Please design the left half of the removable cover under the aircraft's nose. x runs aft from the spinner's tip, z up from the ground.

It covers x 352 to 459, from the centreline to the left side. It butts against the fixed upper shell at z 608, where the body's half width grows from 150 to 154 mm. The frames inside set the underside at z 377 in front and 375 behind, rising 3° outward, with a lower corner of about 80 mm radius.

Eight M4 threads wait behind it: at x 372 and 438, each at z 562 and 582; at z 475, x 396 and 416; and underneath at x 372, 34 and 54 mm from the centreline. A 24 mm steering tube turns and slides through the underside at x 401 on the centreline, and stays when the cover comes off.

Air pressure reaches 1.5 kPa; expect dust and −10 to 40 °C. Expect petrol drips too: the tank is filled through the front frame, 48 mm above the cover, and its vent hose runs down inside. We need 30 a year.

The cover carries only air load, but it comes off for service, so it should survive being dropped and screwed on many times. Glass cloth in epoxy does that, and petrol doesn't attack it. It is laid up 1.5 mm thick on a mould, trimmed, drilled, sealed with epoxy at its cut edges and holes, and painted. A hard drop may chip an edge, which cloth and epoxy mend.

Polycarbonate sheet would take knocks better, and weigh about 65 g instead of 100 g. It doesn't withstand the petrol, though: drips craze and crack it, first round the screws, where the paint wears off.

The section is a floor, one large corner and a side. It is open at the centreline and at the top, so it lifts off its mould. The 80 mm corner also lets the cloth lie without creases, so that the wall stays even.

The split on the centreline runs through the steering tube's opening. Each half therefore has half of a 26 mm hole, 1 mm clear of the tube all round, and draws off sideways with the leg in place.

Eight 4.2 mm holes take the M4 screws. The top edge stops 0.15 mm short of the upper shell, and the inner edge 0.075 mm short of the centreline, so that the butt joints close without force.

CAD program (FreeCAD, mm):

```python
"""Left chin, of glass cloth in epoxy, which withstands petrol."""

import math
import FreeCAD as App
import Part
from FreeCAD import Vector

LEFT, RIGHT = -1, 1
SIDES = (LEFT, RIGHT)
X, Z = Vector(1, 0, 0), Vector(0, 0, 1)
PLY, THICK_PLY = 6, 9
SEAM = 0.15
NOSE_X, TAIL_X, SPLIT_Z = 352, 2490, 608
HULL_WALL, CROWN = 1.5, 3
SPINE_X, SPINE_Z, SPINE_END_Z = 1900, 764, 654  # the spine runs straight from here to the tail
HULL_WIDTH = [(NOSE_X, 150), (459, 154), (620, 163), (780, 168), (1500, 168), (1750, 149), (2000, 114), (2250, 77), (TAIL_X, 43)]
HULL_TOP = [(NOSE_X, 733), (459, 757), (620, 783), (780, 800), (1000, 815), (1250, 820), (1500, 807), (1700, 790), (1860, 771), (SPINE_X, SPINE_Z),
            (2195, 709), (TAIL_X, SPINE_END_Z)]
HULL_SHOULDER = [(NOSE_X, 30), (620, 44), (900, 50), (1500, 54), (1900, 50), (2250, 32), (TAIL_X, 16)]
HULL_BOTTOM = [(NOSE_X, 377), (620, 372), (790, 370), (808, 370), (828, 380), (850, 406), (878, 431), (925, 444), (990, 446), (1075, 438),
               (1156, 417), (1240, 386), (1300, 373), (1500, 383), (1750, 402), (2000, 437), (2250, 483), (TAIL_X, 535)]
HULL_BILGE = [(NOSE_X, 82), (620, 74), (790, 62), (900, 32), (1130, 32), (1300, 62), (1750, 62), (2000, 54), (2250, 42), (TAIL_X, 28)]
BULKHEAD_X = 450
CHIN_END = BULKHEAD_X + THICK_PLY
CHIN_RIM = SPLIT_Z - SEAM
FIREWALL_BACK = NOSE_X + THICK_PLY
CLEAT_T = 1.5
CLEAT_LEG = 20
CLEAT_GAUGE = 11
RIVET_PITCH = 20
RIVET_HOLE = 4.2
RIVET_GAP = 0.1
SIDE_CLEAT_Z = 572
FLOOR_CLEAT_Y = 44
SHELF_Z = 458
STEER_X = 401
STEER_D = 24


def sin(degrees):
    return math.sin(math.radians(degrees))


def cos(degrees):
    return math.cos(math.radians(degrees))


def tan(degrees):
    return math.tan(math.radians(degrees))


def steps(start, end, count):
    return [start + (end - start) * k / count for k in range(count + 1)]


def fair(rows, x, column=1):
    """The value at x on a smooth curve that passes through the rows and never overshoots them."""
    xs, vs = [r[0] for r in rows], [r[column] for r in rows]
    rates = [(d - c) / (b - a) for a, b, c, d in zip(xs, xs[1:], vs, vs[1:])]
    inner = [2 * p * q / (p + q) if p * q > 0 else 0 for p, q in zip(rates, rates[1:])]
    slopes = [(3 * rates[0] - inner[0]) / 2, *inner, (3 * rates[-1] - inner[-1]) / 2]
    if not xs[0] < x < xs[-1]:
        k = 0 if x <= xs[0] else -1
        return vs[k] + slopes[k] * (x - xs[k])
    k = sum(v <= x for v in xs) - 1
    h = xs[k + 1] - xs[k]
    t = (x - xs[k]) / h
    return (1 + 2 * t) * (1 - t) ** 2 * vs[k] + t * (1 - t) ** 2 * h * slopes[k] + t * t * (3 - 2 * t) * vs[k + 1] + t * t * (t - 1) * h * slopes[k + 1]


def rise(rows, x):
    return fair(rows, x + 0.5) - fair(rows, x - 0.5)


def square_to(way, axis):
    return (way - axis * way.dot(axis)).normalize()


def hull_corner(x, up, inset=0):
    """Half a section's top (up = 1) or bottom (-1): the seam, the corner's start, middle and end, as (y, z)."""
    line, corner = (HULL_TOP, HULL_SHOULDER) if up > 0 else (HULL_BOTTOM, HULL_BILGE)
    half = fair(HULL_WIDTH, x) - inset * math.hypot(1, rise(HULL_WIDTH, x))
    seam = fair(line, x) - up * inset * math.hypot(1, rise(line, x))
    radius = fair(corner, x) - inset
    y, z = half - radius, seam - up * ((half - radius) * tan(CROWN) + radius / cos(CROWN))
    return [(0, seam), *((y + radius * sin(a), z + up * radius * cos(a)) for a in (CROWN, 45, 90))]


def hull_half(x, inset=0):
    return hull_corner(x, 1, inset)[3][0]


def hull_edges(x, up, rim, side, inset, short=SEAM / 2):
    corner = hull_corner(x, up, inset)
    seam, start, middle, end, edge = [Vector(x, side * y, z) for y, z in ((short, corner[0][1]), *corner[1:], (corner[3][0], rim))]
    return [Part.makeLine(seam, start), Part.Arc(start, middle, end).toShape(), Part.makeLine(end, edge)]


def hull_shell(stations, up, rim, side):
    sections = []
    for x in stations:
        outer, inner = hull_edges(x, up, rim, side, 0), hull_edges(x, up, rim, side, HULL_WALL)
        rim_edge = Part.makeLine(outer[2].Vertexes[1].Point, inner[2].Vertexes[1].Point)
        seam_edge = Part.makeLine(inner[0].Vertexes[0].Point, outer[0].Vertexes[0].Point)
        sections.append(Part.Wire([*outer, rim_edge, *inner[::-1], seam_edge]))
    return Part.makeLoft(sections, True, False)


CHIN_STATIONS = steps(NOSE_X, CHIN_END, 3)


def on_side(x, z, side):
    """A point on the inside of the fuselage's side, and the way out there."""
    return Vector(x, side * hull_half(x, HULL_WALL), z), Vector(-rise(HULL_WIDTH, x), side, 0).normalize()


def on_floor(x, y):
    return (Vector(x, y, hull_corner(x, -1, HULL_WALL)[0][1] + abs(y) * tan(CROWN)),
            Vector(rise(HULL_BOTTOM, x), math.copysign(tan(CROWN), y), -1).normalize())


def cleat_at(spot, normal, off_web):
    """The place of an angle that carries two of the M4 threads: one leg lies on the inside of the cover, the other against a frame that faces off_web."""
    across = square_to(off_web, normal)
    heel = spot - across * (CLEAT_GAUGE - max(0, CLEAT_LEG * normal.dot(off_web))) - normal * RIVET_GAP
    return App.Placement(heel, App.Rotation(across.cross(normal), across, normal, "ZXY"))


def chin_cleats(side):
    return [cleat_at(*on_side(FIREWALL_BACK + CLEAT_GAUGE, SIDE_CLEAT_Z, side), X),
            cleat_at(*on_side(BULKHEAD_X - CLEAT_GAUGE, SIDE_CLEAT_Z, side), -X),
            cleat_at(*on_side((FIREWALL_BACK + BULKHEAD_X) / 2, SHELF_Z + PLY + CLEAT_GAUGE, side), Z),
            cleat_at(*on_floor(FIREWALL_BACK + CLEAT_GAUGE, side * FLOOR_CLEAT_Y), X)]


def cleat_rivets(cleats, grip):
    return [cleat * App.Placement(Vector(end * RIVET_PITCH / 2, CLEAT_GAUGE, grip - CLEAT_T), App.Rotation())
            for cleat in cleats for end in SIDES]


SKIN_GRIP = CLEAT_T + RIVET_GAP + HULL_WALL


def chin_holes(side):
    found = [(RIVET_HOLE, rivet.Base, rivet.Rotation.multVec(-Z)) for rivet in cleat_rivets(chin_cleats(side), SKIN_GRIP)]
    return found + [(STEER_D + 2, Vector(STEER_X, 0, fair(HULL_BOTTOM, STEER_X)), Z)]


shell = hull_shell(CHIN_STATIONS, -1, CHIN_RIM, LEFT)
found = chin_holes(LEFT)

result = shell.cut([Part.makeCylinder(d / 2, 2 * d, at - inward * d, inward) for d, at, inward in found])
Part.show(result)
```
